A sprung bolt locks the lid of a delivery robot. The keeper hangs from the lid and catches it. Datum: the bolt's centre line, which runs fore and aft.

The bolt is 8 mm square and its nose reaches 4 mm past the keeper's plane. The keeper is fixed on top of the lid's 4 mm inner panel, whose upper face is 26 mm above the datum, by two M4 screws from below, 20 mm behind the keeper's plane and 8 mm to each side. Ahead of them the panel has a slot for the keeper, from 3 mm behind the keeper's plane to 2 mm ahead of it, 31.5 mm to the right of the datum and 17.5 mm to the left. The lid's gasket is squeezed by 1 mm when shut. For opening without power, a lever 3 mm thick pushes the keeper up from below, 25 mm to the right of the datum and 16 mm under it.

The hinge is 273 mm behind, and the keeper swings through a slot in the rim. The slot reaches 33 mm to the right of the datum and 19 mm to the left, and from 3.5 mm behind the keeper's plane to 5.5 mm ahead of it. Prying loads it with 150 N. Guests' hands pass close by. 200 a year.

An L of 1.5 mm DC01 steel is enough: a tab on the panel and a leg through it. It is laser cut and bent, then tumbled before zinc plating, since hands brush past its edges. The leg's lower corners have R3.

The window for the bolt is 13 mm wide and 11 mm high, which leaves 1.5 mm under the bolt. That is more than the gasket's 1 mm of squeeze, so the bolt slides without load. Below the window stands a strip 10.5 mm high. With 150 N in the middle of its 13 mm span it sees 150 x 13 / 4 / 27.6 = 18 MPa.

The leg is 46 mm wide but not centred on the bolt. It reaches 30 mm to the right, so that the lever at 25 mm finds a straight edge to push on, and only 16 mm to the left.

The tab takes two M4 clinch nuts, because nobody can hold a nut inside the closed lid.

CAD program (FreeCAD, mm):

```python
"""Keeper. x is forward, y left, z up; the bolt's centre line lies at y = 0, z = 856, and the keeper's plane at x = 72."""

import FreeCAD as App
import Part
from FreeCAD import Vector

FAR = 400  # reaches through the whole robot
LID_LOW = 878
LID_PANEL_T = 4
CLINCH_HOLE = {3: 4.2, 4: 5.4, 5: 6.4}
LATCH_Z = 856
BOLT = 8
KEEPER_X, KEEPER_Y, KEEPER_LOW, KEEPER_T, KEEPER_W, KEEPER_SCREW = 72, -7, 840, 1.5, 46, (52, 8)  # it reaches to the right, over the lifter
BOLT_PLAY = 1.5


def pair(x, y):
    return [(x, y), (x, -y)]


def holes(z, points, diameter, depth):
    """Cutters from height z down."""
    return [Part.makeCylinder(diameter / 2, depth, Vector(x, y, z - depth)) for x, y in points]


def folded(start, corner, end, y, thickness, width):
    """A strip bent along the middle line at a radius of its thickness, width / 2 to each side of y.

    The middle line runs forward from start to corner, then down to end, in x and z.
    """
    t = thickness / 2
    inner = (corner[0] - t, corner[1] - t)
    outer = (corner[0] + t, corner[1] + t)
    outline = [(start[0], inner[1]), inner, (inner[0], end[1]), (outer[0], end[1]), outer, (start[0], outer[1])]
    points = [Vector(px, y - width / 2, pz) for px, pz in outline]
    strip = Part.Face(Part.makePolygon(points + points[:1])).extrude(Vector(0, width, 0))
    for (px, pz), radius in ((inner, thickness), (outer, 2 * thickness)):
        bend = [e for e in strip.Edges if e.CenterOfMass.distanceToPoint(Vector(px, y, pz)) < 1e-4]
        strip = strip.makeFillet(radius, bend)
    return strip


PANEL_FACE = LID_LOW + LID_PANEL_T
middle_z = PANEL_FACE + KEEPER_T / 2

keeper = folded((KEEPER_SCREW[0] - 9, middle_z), (KEEPER_X, middle_z), (KEEPER_X, KEEPER_LOW), KEEPER_Y, KEEPER_T, KEEPER_W)

# lower corners
corners = [e for e in keeper.Edges if abs(e.CenterOfMass.z - KEEPER_LOW) < 1e-4 and abs(e.Length - KEEPER_T) < 1e-4]
keeper = keeper.makeFillet(3, corners)

# window for the bolt
window = Part.makeBox(FAR, BOLT + 5, BOLT + 3, Vector(0, -(BOLT + 5) / 2, LATCH_Z - BOLT / 2 - BOLT_PLAY))
window = window.makeFillet(1, [e for e in window.Edges if abs(e.Length - FAR) < 1e-4])

keeper = keeper.cut([window] + holes(PANEL_FACE + KEEPER_T, pair(*KEEPER_SCREW), CLINCH_HOLE[4], KEEPER_T))

result = keeper.removeSplitter()
Part.show(result)
```
